Please design the hollow body of a toy robot's wheel block, which looks like two wheels and need not roll. Heights are from the table.

- It crosses a second block at 90 degrees, 18 mm deep, whose slot is 19.2 mm wide with its floor at 16 mm. Both stand on the table with their tops level at 32 mm.
- On top, at the centre, turns a flat foot 30 mm across with a stub 10 mm across and 0.9 mm high.
- Two disc magnets, 8 × 3 mm, lie flat on the centreline: one pulls up at the foot, one down at the crossing block. Each gets a cap with a plug 3.07 × 8.07 × 1 mm.
- A 1.6 mm lid with a 0.25 mm weld bead closes one side. Its two pins, 2.4 mm across and 3 mm long, sit 19 mm either side of centre at 16 mm.

Length is limited to 65 mm. A child may lean on the toy with 110 N, drop it and chew it. 100,000 a year.

The block must stand square, cross its partner and keep two magnets in. I mould it in ABS, with slides for treads, slot, bridge and socket, so the outer sides need no draft.

It is 59 mm long and 18 mm deep, with ends of 16 mm radius. The slot from below is 19.2 mm wide at the bridge, which leaves 0.6 mm a side, and opens slightly towards the table. The bridge is 16 mm high. Each disc has a pocket 3.2 mm deep and 8.2 mm wide that opens towards the lid, and a rib on its floor stops the disc at mid-depth.

The socket is 10.3 mm across and 1 mm deep, so the stub turns freely and the flat top carries the push. About 1.1 mm of wall remains between socket and disc.

The 2 mm side wall splits into a 1 mm rim and a 1 mm ledge, 1.85 mm down. The ledge runs unbroken past the pockets, so one weld encloses both magnets. Two cored bosses take the lid's pins.

CAD program (build123d, mm):

```python
"""Wheel tray, drawn on its side: x runs along the block from its centre, y is the height from the table, and z runs from the open side, at 0, to the back."""

import functools
import math
from typing import NamedTuple
from build123d import *

WALL = 1.6
RIB = 1.0
INSIDE_R, ROOT_R = 0.8, 0.4  # inside corners, and the roots of walls and bosses
DRAFT = 1  # degrees
FINE_DRAFT = 0.6  # on ribs, bosses and inside walls, and on the sides of the slot
PLAY = 0.12  # a side, in step joints and round plugs
BEAD_H = 0.25
PIN_D = 2.4
LEAD_IN = 0.3
BOSS_D = PIN_D + 2 * (PLAY + RIB)
DISC_D = 8
DISC_T = 3
DISC_PLAY = 0.2  # so little that the disc backs the wall in front of it
PLUG_H = 1.0
STUB_D, STUB_H = 10, 0.9
SOCKET_D, SOCKET_H = STUB_D + 0.3, STUB_H + 0.1  # the stub turns freely and stays off the floor
DEPTH = 18
RIM = 1.0
TRAY_WALL = RIM + 1.0  # rim and ledge; the pockets begin behind it, so the ledge runs past them unbroken
RIM_R, BACK_R, SEAM_R = 0.6, 1.2, 0.3
LEDGE_Z = WALL + BEAD_H
BASE_H = 32
SLOT_W, SLOT_R = 19.2, 1.3
FOOT_R = 2.5
WHEEL_L = 59  # alike at both ends
WHEEL_PIN_X = 19
UP = (Align.CENTER, Align.CENTER, Align.MIN)


def tan(degrees):
    return math.tan(math.radians(degrees))


def nearest(shape, *points):
    """The corners of a sketch that lie nearest to these points."""
    return [shape.vertices().sort_by_distance(point)[0] for point in points]


def moved_in(outline, by):
    """An outline moved inward, drawn anew in true lines and arcs."""
    with BuildSketch() as inner:
        for face in offset(outline, -by, mode=Mode.PRIVATE).faces():
            with BuildLine():
                for edge in face.edges():
                    if edge.geom_type == GeomType.LINE:
                        Line(edge @ 0, edge @ 1)
                    else:
                        ThreePointArc(edge @ 0, edge @ 0.5, edge @ 1)
            make_face()
    return inner.sketch


def inset(outline, by, corner=INSIDE_R):
    """The same, with its corners kept round."""
    return moved_in(moved_in(outline, by + corner), -corner)


def drafted(sketch, start, end, angle):
    """A prism from height start to height end, that narrows by the draft angle on its way."""
    with BuildPart() as prism:
        extrude(Pos(Z=start) * sketch, abs(end - start), dir=(0, 0, 1))
        draft(prism.faces().filter_by(Plane.XY, reverse=True), Plane.XY.offset(start), angle)
        if end < start:
            mirror(about=Plane.XY.offset(start), mode=Mode.REPLACE)
    return prism.part


def boss(height):
    """The boss that takes one of the lid's pins, cored to its foot; its mouth is at z = 0."""
    lean = height * tan(FINE_DRAFT)
    with BuildPart() as post:
        Cone(BOSS_D / 2, BOSS_D / 2 + lean, height, align=UP)
        Cone(PIN_D / 2 + PLAY, PIN_D / 2 + PLAY - lean, height, align=UP, mode=Mode.SUBTRACT)
    return post.part


def socket():
    """The recess that a stub turns in, with a lead-in."""
    with BuildPart() as recess:
        Cone(SOCKET_D / 2 + SOCKET_H * tan(DRAFT), SOCKET_D / 2, SOCKET_H, align=UP)
        fillet(recess.edges().sort_by(Axis.Z)[-1], LEAD_IN)
        Cone(SOCKET_D / 2 + LEAD_IN, SOCKET_D / 2, LEAD_IN, align=UP)
    return recess.part


class Pocket(NamedTuple):
    """A magnet's room behind a tray's side wall. It opens toward the lid, and has a cap of its own."""
    deep: float
    wide: float
    front_r: float  # its corners at the wall
    back_r: float
    magnet_z: float
    across: bool = False  # its two walls run right across a slim block

    @property
    def mouth_z(self):
        return self.magnet_z - self.wide / 2 - PLUG_H


DISC_POCKET = Pocket(DISC_T + DISC_PLAY, DISC_D + DISC_PLAY, ROOT_R, ROOT_R, DEPTH / 2)


class Block(NamedTuple):
    """A flat block: its outline, its kind of pocket, the places on the outline (x inward) of its pockets and sockets, and its locating pins."""
    outline: Sketch
    pocket: Pocket
    places: list
    sockets: list
    pins: list
    side_draft: float = 0


def pocket_outline(pocket, z, spare=0):
    """A pocket's section at height z, grown by spare; x runs inward from the block's outline."""
    grown = (pocket.magnet_z - z) * tan(FINE_DRAFT) + spare
    with BuildSketch() as outline:
        with Locations((TRAY_WALL + pocket.magnet_z * tan(FINE_DRAFT) + pocket.deep / 2, 0)):
            Rectangle(pocket.deep + 2 * grown, pocket.wide + 2 * grown)
        fillet(outline.vertices().group_by(Axis.X)[-1], pocket.back_r + grown)
        fillet(outline.vertices().group_by(Axis.X)[0], pocket.front_r + grown)
    return outline.sketch


def pocket_walls(pocket):
    """The block that a pocket is sunk in, from its mouth to the tray's floor."""
    size = pocket_outline(pocket, pocket.mouth_z, RIB + (DEPTH - WALL - pocket.mouth_z) * tan(FINE_DRAFT)).bounding_box()
    with BuildSketch() as outline:
        RectangleRounded(2 * (DEPTH if pocket.across else size.max.X), size.size.Y, RIB)
    return drafted(outline.sketch, DEPTH - WALL, pocket.mouth_z, FINE_DRAFT)


def pocket_room(pocket):
    """The pocket itself; a rib on its floor stops the magnet at its height."""
    with BuildPart() as room:
        add(drafted(pocket_outline(pocket, pocket.mouth_z), pocket.mouth_z, DEPTH - WALL, FINE_DRAFT))
        with BuildSketch(mode=Mode.PRIVATE) as rib:
            Rectangle(2 * DEPTH, RIB)
        add(drafted(rib.sketch, DEPTH - WALL, pocket.magnet_z + pocket.wide / 2, FINE_DRAFT), mode=Mode.SUBTRACT)
    return room.part


def wall_face(block, place):
    """A joining face on a tray's side wall, level with its magnet."""
    z = block.pocket.magnet_z
    return place * Pos(z * tan(block.side_draft), 0, z) * Rot(Y=90 + block.side_draft)


@functools.cache
def wheel_block():
    """Two fixed wheels and the bridge between them. Both of its discs have their north pole out, so that the crossing block holds it either way up."""
    slot = SLOT_W / 2
    with BuildSketch() as outline:
        with Locations((0, BASE_H / 2)):
            SlotOverall(WHEEL_L, BASE_H)
        Trapezoid(SLOT_W + 2 * BASE_H * tan(FINE_DRAFT), BASE_H, 90 - FINE_DRAFT, mode=Mode.SUBTRACT)
        fillet(nearest(outline, (slot, 0), (-slot, 0)), FOOT_R)
        fillet(nearest(outline, (slot, BASE_H / 2), (-slot, BASE_H / 2)), SLOT_R)
    top, underside = Location((0, BASE_H), -90), Location((0, BASE_H / 2), 90)
    return Block(outline.sketch, DISC_POCKET, [top, underside], [top], [(side * WHEEL_PIN_X, BASE_H / 2) for side in (1, -1)])


block = wheel_block()

floor = DEPTH - WALL
with BuildPart() as room:
    add(drafted(inset(block.outline, TRAY_WALL), 0, floor, FINE_DRAFT))
    with Locations([(x, y, LEDGE_Z) for x, y in block.pins]):  # for the lid's pins
        add(boss(floor - LEDGE_Z), mode=Mode.SUBTRACT)
    fillet(room.edges().group_by(Axis.Z)[-1], ROOT_R)
    with Locations(block.places):
        add(pocket_walls(block.pocket), mode=Mode.SUBTRACT)
        add(pocket_room(block.pocket))
with BuildPart() as body:
    extrude(block.outline, DEPTH, dir=(0, 0, 1))
    if block.side_draft:
        draft(body.faces().filter_by(Plane.XY, reverse=True), Plane.XY, block.side_draft)
    fillet(body.faces().sort_by(Axis.Z)[-1].edges(), BACK_R)
    fillet(body.faces().sort_by(Axis.Z)[0].edges(), RIM_R)
    add(drafted(inset(block.outline, RIM, SEAM_R + PLAY), 0, LEDGE_Z, FINE_DRAFT), mode=Mode.SUBTRACT)
    add(room.part, mode=Mode.SUBTRACT)
    for place in block.sockets:
        add(wall_face(block, place) * socket(), mode=Mode.SUBTRACT)

result = body.part
```
